- Holds the servo motor and the fixed bearing of a saw's feed screw in line. One per machine, 100 a year.
- Datum: the screw's axis, with x = 0 at its shoulder and the motor toward −x.
- Bearing unit: 36 mm boss from x = −19 to −2. Its flange, 44 mm square and 10 thick, lies on the motor side, with four M4 screws on a 44 mm circle.
- Motor: face at x = −95, 50 mm pilot, four M5 screws on a 70 mm circle.
- Coupling: 32 mm across, x = −78 to −38, fitted and clamped from above.
- Seat: milled iron 35 mm below the axis, between ridges 126 mm apart.
- The table passes over, 40 mm above the axis. A stop buffer begins at x = 2.
- Peak thrust 1,080 N either way, motor torque 1.9 N m. Dry, under a cover.

Motor and bearing must share one axis, or the coupling bends at every turn. Both bores, 50.05 and 36.05 mm, are therefore in one block, milled from 6061 and anodised black.

Between them a window goes right through from top to bottom, so bearing and coupling drop in from above. It is 55 mm wide with 5.5 mm corners. That leaves exactly 44 mm of flat wall for the bearing's square flange. The coupling has 1 mm to the motor's wall.

The bearing's wall is 17 mm thick and the motor's 16. Thrust away from the motor presses the flange on its wall; thrust the other way loads the four M4 screws with 1,080 / 4 = 270 N each. Side walls of 4.5 mm tie the two ends together.

The foot is 98 mm wide and 12 thick, with four M6 screws outside the body, where a key reaches them from above. The top is 32 mm over the axis, so the table clears it by 8 mm.

The part in OpenSCAD (millimetres):

```openscad
// X motor bracket.

$fn = 96;
eps = 0.01;

CLEAR_M6 = 6.6;
PITCH_M5 = 0.8;
CORE_M5 = 4.2;
DRILL_POINT = 118;

BRACKET_FOOT = -35;
SUPPORT_FACE = -19;
COUPLING_END = -78;
SUPPORT_BORE = 36.05;
BRACKET_END = -2;
BRACKET_HALF = 32;
BRACKET_WIDE = 98;
BRACKET_FLANGE = 12;

// 60 flange
motor_face = -95;  // from the screw's shoulder
motor_flange = 7.5;
motor_pitch = 49.5;
motor_pilot = 50;

flange = BRACKET_FOOT + BRACKET_FLANGE;

// A cylinder along X.
module barrel(d, span) {
    translate([span[0], 0, 0])
        rotate([0, 90, 0])
            cylinder(d = d, h = span[1] - span[0]);
}

module profile() {
    polygon([
        [-BRACKET_WIDE / 2, BRACKET_FOOT],
        [BRACKET_WIDE / 2, BRACKET_FOOT],
        [BRACKET_WIDE / 2, flange],
        [BRACKET_HALF, flange],
        [BRACKET_HALF, BRACKET_HALF],
        [-BRACKET_HALF, BRACKET_HALF],
        [-BRACKET_HALF, flange],
        [-BRACKET_WIDE / 2, flange]
    ]);
}

module coupling_window() {
    r = 5.5;
    offset(r = r)
        offset(delta = -r)
            translate([COUPLING_END - 1, -27.5])
                square([SUPPORT_FACE - COUPLING_END + 1, 55]);
}

// A hole down from z = 0, tapped two pitches past a screw of this length, and drilled two more.
module tap(thread, core, pitch, screw) {
    tapped = screw + 2 * pitch;
    drilled = screw + 4 * pitch;
    point = core / 2 / tan(DRILL_POINT / 2);
    rotate_extrude()
        polygon([
            [0, 0],
            [0, -drilled - point],
            [core / 2, -drilled],
            [core / 2, -tapped],
            [thread / 2, -tapped],
            [thread / 2, 0]
        ]);
}

difference() {
    translate([motor_face, 0, 0])
        rotate([90, 0, 90])
            linear_extrude(BRACKET_END - motor_face)
                profile();

    translate([0, 0, BRACKET_FOOT - eps])
        linear_extrude(BRACKET_HALF - BRACKET_FOOT + 2 * eps)
            coupling_window();

    barrel(SUPPORT_BORE, [SUPPORT_FACE - 1, 0]);
    barrel(motor_pilot + 0.05, [motor_face - eps, COUPLING_END + 1]);

    // support screws
    for (a = [45 : 90 : 315])
        rotate([a, 0, 0])
            translate([0, 44 / 2, 0])
                barrel(4, [SUPPORT_FACE - 10, 1]);

    // motor screws
    for (y = [-1, 1], z = [-1, 1])
        translate([motor_face - motor_flange, y * motor_pitch / 2, z * motor_pitch / 2])
            rotate([0, -90, 0])
                tap(5, CORE_M5, PITCH_M5, motor_flange + 9.5);

    // foot screws
    for (x = [-70, -20], y = [-41, 41])
        translate([x, y, BRACKET_FOOT - eps])
            cylinder(d = CLEAR_M6, h = BRACKET_FLANGE + 2 * eps);
}
```
